The lid of a benchtop centrifuge turns on two hinges at its rear edge. This part is the half of each hinge that moves with the lid. Positions are from the pin's axis, with the lid shut.
- Pin: 5 mm. The fixed half has a knuckle at each end, 4.9 mm in outer radius, with 25.8 mm free between them.
- Lid: flat underside 19 mm above the axis, with two M5 threads 19.6 mm ahead of it and 20 mm apart.
- Deck: an opening 56 mm wide, which starts 7.1 mm ahead of the axis and is open to the rear.
- Motion: 72°, 37,500 times.
- Load: a 150 N gas strut lifts the lid 36 mm outside one hinge. With 240 mm between hinges, that one holds 150 x 276 / 240 = 173 N.
- Spills run through the opening.
- 6,000 a year.

At 6,000 a year I stamp the leaf from 2.28 mm S355 steel and zinc plate it against spills. It rises through the deck 2.2 mm behind the opening's front edge, then bends forward under the lid.

The knuckle is three quarters of a curl, 5.2 mm inside. It runs from the upright down and under the pin. Beside the strut the lid is lifted, so the pin bears on the curl's closed underside and not on its gap. At the other hinge the strut presses the lid down, with 150 x 36 / 240 = 23 N, and the pin bears toward the gap. That is 2.6 mm wide, too narrow to let the 5 mm pin out.

Only the knuckle is narrow: 25 mm, which leaves 0.4 mm on each side. From 6 mm above the axis the leaf is 48 mm wide, and that edge passes the fixed knuckles with 1.7 mm of air.

The weakest section is at the screws, where two 5.5 mm holes leave 37 mm of width: 173 N x 19.6 mm / 32 mm³ = 106 MPa, under a third of yield.

CAD program (FreeCAD, mm):

```python
"""Lid leaf."""

import math

import FreeCAD as App
import Part
from FreeCAD import Vector

SHEET = 1.52
LEAF = 2.28
CLEAR = {3: 3.4, 4: 4.5, 5: 5.5, 6: 6.6}
REAR = 189
LID_PLATE_Z = 266
HINGE_WIDTH = 48
KNUCKLE = 25
CURL_R = 2.6
HINGE_X = REAR - SHEET - LEAF - CURL_R
HINGE_Z = 247
HINGE_SCREW_X = 163
HINGE_PITCH = 20


def point(x, z):
    """A point of the section, on the leaf's -y end."""
    return Vector(x, -HINGE_WIDTH / 2, z)


def line(a, b):
    """A straight edge of the section."""
    return Part.LineSegment(point(*a), point(*b)).toShape()


def arc(centre, r, start, end):
    """A round edge of the section, between two angles in degrees."""
    points = []
    for angle in (start, (start + end) / 2, end):
        a = math.radians(angle)
        points.append(point(centre[0] + r * math.cos(a), centre[1] + r * math.sin(a)))
    return Part.Arc(*points).toShape()


top, reach = LID_PLATE_Z - HINGE_Z, HINGE_SCREW_X - HINGE_X
outer = CURL_R + LEAF
bend = (-outer - LEAF, top - 2 * LEAF)  # the inside radius is one thickness

section = Part.Wire([
    # Three quarters of a curl about the hinge pin
    line((0, CURL_R), (0, outer)),
    arc((0, 0), outer, 90, -180),
    # The bent sheet
    line((-outer, 0), (-outer, bend[1])),
    arc(bend, LEAF, 0, 90),
    line((bend[0], top - LEAF), (reach - 8, top - LEAF)),
    line((reach - 8, top - LEAF), (reach - 8, top)),
    line((reach - 8, top), (bend[0], top)),
    arc(bend, 2 * LEAF, 90, 0),
    line((-CURL_R, bend[1]), (-CURL_R, 0)),
    arc((0, 0), CURL_R, -180, 90),
])
leaf = Part.Face(section).extrude(Vector(0, HINGE_WIDTH, 0))

cutters = []
for s in (-1, 1):
    # only the knuckle is narrow
    notch = Part.makeBox(12, 20, 14, Vector(-6, s * (KNUCKLE / 2 + 10) - 10, -8))
    cutters.append(notch.makeFillet(2, [e for e in notch.Edges if e.BoundBox.XLength > 11]))
    cutters.append(Part.makeCylinder(CLEAR[5] / 2, 2 * LEAF,
                                     Vector(reach, s * HINGE_PITCH / 2, top - 1.5 * LEAF)))

result = leaf.cut(cutters).removeSplitter()
Part.show(result)
```
